Where two body covers of a round robot meet, their edges need backing and the joint a clean finish. Each robot has four such joints, so 1,200 parts a year.

Datum: the floor plate's top and the robot's axis.

- The covers are 3 mm thick, 215 mm outside radius.
- Together they leave a round-topped opening over the joint, 22.8 mm wide and 115.4 mm high, standing on the plate.
- The plate has one 4.5 mm hole on the joint's line at radius 200, reached from below.
- Behind each joint a round steel post, 16 mm thick and 131 mm high, stands on the plate. Its axis is at radius 177.6, 8.2 mm to the left of the joint's line at two joints and to the right at the other two.
- This part is fitted first; the covers are then pushed inward into place on either side of it.
- The covers' edges must not be pushed in, and the part must not be pulled out, by a hand or a passing bed.
- Its face lies flush with the covers, is wiped with disinfectant and stands in UV-C light.

With one screw hole at its foot, the strip has to be held higher up by its neighbours. The answer is a pair of wings behind the covers' edges, and a stop on the strip's back against the post.

The face is 22 mm wide and 115 high with a round top, which leaves an even 0.4 mm gap. Its outside radius is 215, flush with the covers. The wings are 2 mm thick, reach 6 mm beyond the face on each side, and lie 0.1 mm behind the covers. Once the covers are on, they keep the strip from being pulled out. They end where the round top begins.

The wings alone wouldn't keep the covers' edges from being pressed in. A hand's push of 50 N at the top of the wings, 84 mm above the cheeks, would bend a strip held only at its foot (245 mm⁴, ABS of 2,300 MPa) by 50 × 84³ / (3 × 2,300 × 245) = 17.5 mm, and stress the wings' inner edges to 50 × 84 × 3.23 / 245 = 55 MPa, past the 45 or so at which ABS yields. So the strip's back has two ribs in line with the cheeks, 2 mm thick and from 80 to 100 mm above the plate, with a level 2 mm web across them at 90 mm. They reach in to 185.8 mm from the robot's axis, 0.4 mm short of the post.

A push on the other cover would turn the strip about the post. So the web reaches further in, to 182 mm, as a tooth between two hollows of 8.4 mm radius, one about each place where the post can stand. The tooth then catches the post's flank. With the push 22 mm beside the post's axis and the strip's face 36 mm outside it, the strip has to hold 50 × 22 / 36 = 31 N sideways. Edgewise (8,300 mm⁴) it bends by 31 × 84³ / (3 × 2,300 × 8,300) = 0.3 mm under that. A push on the cover at the post's own side lies only 6 mm beside the axis, and asks for 50 × 6 / 36 = 8 N the other way. The web is 21 mm wide, more than the ribs, so that it reaches round the post's outer flank for this.

At the top of the wings, 14 mm above the web, the cover's edge then gives about 1.2 mm at worst, and springs back:

- 0.1 mm until it meets the wing;
- 0.4 / 0.75 = 0.5 mm until the stop meets the post, as the strip bends three quarters as far at the web as at the wings' top;
- 50 × 14² × (70 / 4 + 14 / 3) / (2,300 × 245) = 0.4 mm as the strip bends over the web, at 50 × 14 × 3.23 / 245 = 9 MPa;
- 0.3 × 22 / 36 = 0.2 mm as it turns about the post.

At the foot, a 16 mm wide lug with two cheeks stands on the plate and takes a brass insert for an M4 screw from below.

At 1,200 a year this small, detailed part is injection moulded in ABS, parted at the face of the wings, and painted against UV-C.

CAD program (FreeCAD, mm):

```python
"""Seam strip. Stands on the floor plate in the arch between two shells, and backs their edges with its wings and a stop against the post behind."""

import math
import FreeCAD as App
import Part
from FreeCAD import Vector

PLATE_TOP = 108
SHELL_TOP = 248
BASE_R = 215
WALL = 3
SHELL_R = BASE_R - WALL
SHELL_H = SHELL_TOP - PLATE_TOP
STRIP_W, STRIP_H = 22, 115
WING_W, WING_T, WING_LAP = 6, 2, 2
DRAFT = 0.55
LUG_R = 200
LUG_W = 16
LUG_T = 4.4
LUG_CHEEK = 2.2
LUG_H = 22
INSERT_HOLE = 5  # for M4 heat-set inserts
POST_D, POST_R, POST_X = 16, 177.6, 8.2  # the post behind the joint stands this far to its left or right
STOP_Z, STOP_W, STOP_T, STOP_TIP, STOP_GAP = (80, 100), 21, 2, 182, 0.4


def sin(angle):
    return math.sin(math.radians(angle))


def cos(angle):
    return math.cos(math.radians(angle))


def polar(radius, angle):
    return radius * sin(angle), -radius * cos(angle)


def both(points):
    return [(side * x, y) for x, y in points for side in (1, -1)]


def arch(width, height):
    """The round-topped outline of a seam strip, standing on z = 0."""
    half, spring = width / 2, height - width / 2
    left, right = Vector(-half, 0, spring), Vector(half, 0, spring)
    sides = Part.makePolygon([left, Vector(-half, 0, 0), Vector(half, 0, 0), right])
    top = Part.Arc(right, Vector(0, 0, height), left).toShape()
    return Part.Face(Part.Wire(sides.Edges + [top]))


def drafted(outline, root, tip):
    """A solid from y = root to y = tip; outline(inset) gives its (x, z) corners, drawn in by the draft at the tip."""
    wires = []
    for y, inset in ((root, 0), (tip, (tip - root) * math.tan(math.radians(DRAFT)))):
        points = [Vector(x, y, z) for x, z in outline(inset)]
        wires.append(Part.makePolygon(points + points[:1]))
    return Part.makeLoft(wires, True, True)


def lug_root(x):
    """The y at which a lug is wholly inside the wall."""
    return -math.sqrt((SHELL_R + 1) ** 2 - max(abs(x) - LUG_W / 2, 0) ** 2)


def shell_lug(angle, foot=LUG_T):
    """A foot with two cheeks, which stands on the floor plate and takes a brass insert."""
    x, y = polar(LUG_R, angle)
    root, tip = lug_root(x), y + LUG_W / 2

    def outline(inset):
        half, inner = LUG_W / 2 - inset, LUG_W / 2 - LUG_CHEEK + inset
        top, floor = LUG_H - inset, foot - inset
        return [(x - half, inset), (x + half, inset), (x + half, top), (x + inner, top),
                (x + inner, floor), (x - inner, floor), (x - inner, top), (x - half, top)]

    lug = drafted(outline, root, tip)
    side = [(root, -1), (tip, -1), (tip, foot + 1), (root, LUG_H - 1), (root, -1)]
    wedge = Part.Face(Part.makePolygon([Vector(-BASE_R, v, w) for v, w in side]))
    lug = lug.common(wedge.extrude(Vector(2 * BASE_R, 0, 0)))
    # the root ends within the thickness of the wall
    return lug.common(Part.makeCylinder(SHELL_R + 0.5, 2 * SHELL_H, Vector(0, 0, -SHELL_H)))


def insert_holes(angles):
    return [Part.makeCylinder(INSERT_HOLE / 2, 2 * LUG_H, Vector(*polar(LUG_R, angle), -LUG_H)) for angle in angles]


def post_stop():
    """Two ribs and a level web, hollowed for the post on either side; the tooth between the hollows catches its flank."""
    root, middle = lug_root(0), sum(STOP_Z) / 2

    def bar(x, z, width, height):
        def outline(inset):
            w, h = width / 2 - inset, height / 2 - inset
            return [(x - w, z - h), (x + w, z - h), (x + w, z + h), (x - w, z + h)]
        return drafted(outline, root, -STOP_TIP)

    ribs = [bar(x, z, STOP_T, STOP_Z[1] - STOP_Z[0]) for x, z in both([((LUG_W - STOP_T) / 2, middle)])]
    stop = bar(0, middle, STOP_W, STOP_T).fuse(ribs)
    for x, y in both([(POST_X, -math.sqrt(POST_R ** 2 - POST_X ** 2))]):
        stop = stop.cut(Part.makeCylinder(POST_D / 2 + STOP_GAP, 2 * STRIP_H, Vector(x, y, -STRIP_H)))
    return stop


drilled = True

# the ring stands taller than the strip, so that the arch alone shapes its top
ring = Part.makeCylinder(BASE_R, STRIP_H + 1).cut(Part.makeCylinder(SHELL_R - 0.1, STRIP_H + 1))
strip = ring.common(arch(STRIP_W, STRIP_H).extrude(Vector(0, -BASE_R - 1, 0)))

wing_h = STRIP_H - STRIP_W / 2
wing_ring = Part.makeCylinder(SHELL_R - 0.1, wing_h).cut(Part.makeCylinder(SHELL_R - 0.1 - WING_T, wing_h))
for x, y in both([(STRIP_W / 2 + (WING_W - WING_LAP) / 2, -SHELL_R)]):
    corner = Vector(x - (WING_W + WING_LAP) / 2, y - 2 * WALL, 0)
    strip = strip.fuse(wing_ring.common(Part.makeBox(WING_W + WING_LAP, 4 * WALL, wing_h, corner)))

strip = strip.fuse(shell_lug(0)).fuse(post_stop())
if drilled:
    strip = strip.cut(insert_holes([0]))

result = strip.removeSplitter()
Part.show(result)
```
